Two folding blades of a drone's propeller are held between a lower strap and this upper one. Measured from the rotor's axis and from the plane on which the upper blade washers bear, the blades pivot at 27 mm on either side, each on an M4 bolt in a steel bush 10 mm across that stands 2 mm above that plane; in the same line, at 12.5 mm, two 6 mm posts for M3 screws end at the plane. At 6,200 rpm each blade pulls outwards with 2 kN, which the two straps share, and the propeller works in spray and dust; 6,000 straps are needed a year.

Each strap takes about 1 kN from each blade. I cut this one from 4 mm 7075-T6 sheet by laser, as a plain slot shape 70 mm long and 14 mm wide, which needs no tool of its own.

The bushes stand in seats 10.2 mm across and 2 mm deep. A 0.3 mm lead-in helps them enter, and leaves 1.7 mm to bear on: 1,000 / (10 x 1.7) = 59 MPa. They also centre the stack while it is being closed.

The weakest section runs through a seat and its 4.2 mm bolt hole. It keeps 56 - 20.4 - 8.4 = 27 mm², so it bears 37 MPa, or 74 if one strap had to take the whole pull. That is far below this alloy's strength.

All holes and seats are drilled in one set-up, because their spacing sets the propeller's balance. The strap is then deburred and anodised against the spray.

The part in CadQuery (millimetres):

```python
"""Upper strap."""

import cadquery as cq

SIDES = (1, -1)

STRAP_T = 4
BLADE_PIVOT_R = 27
POST_R = 12.5
STRAP_L, STRAP_W = 70, 16
BUSH_D = 10
BUSH_SEAT, BUSH_SPIGOT, BUSH_LEAD_IN = BUSH_D + 0.2, 2, 0.3  # the bush stands into the upper strap, and so centres the upper washer while the stack is being closed

strap = (
    cq.Workplane("XY")
    .slot2D(STRAP_L, STRAP_W - 2)
    .extrude(STRAP_T)
    .faces(">Z")
    .workplane()
    .pushPoints([(s * POST_R, 0) for s in SIDES])
    .hole(3 + 0.2)
    .pushPoints([(s * BLADE_PIVOT_R, 0) for s in SIDES])
    .hole(4 + 0.2)
    .faces("<Z")
    .workplane()
    .rarray(2 * BLADE_PIVOT_R, 1, 2, 1)
    .circle(BUSH_SEAT / 2)
    .cutBlind(-BUSH_SPIGOT)
    .faces("<Z")
    .edges("%CIRCLE")
    .edges(cq.selectors.RadiusNthSelector(1))
    .chamfer(BUSH_LEAD_IN)
)

result = strap
```
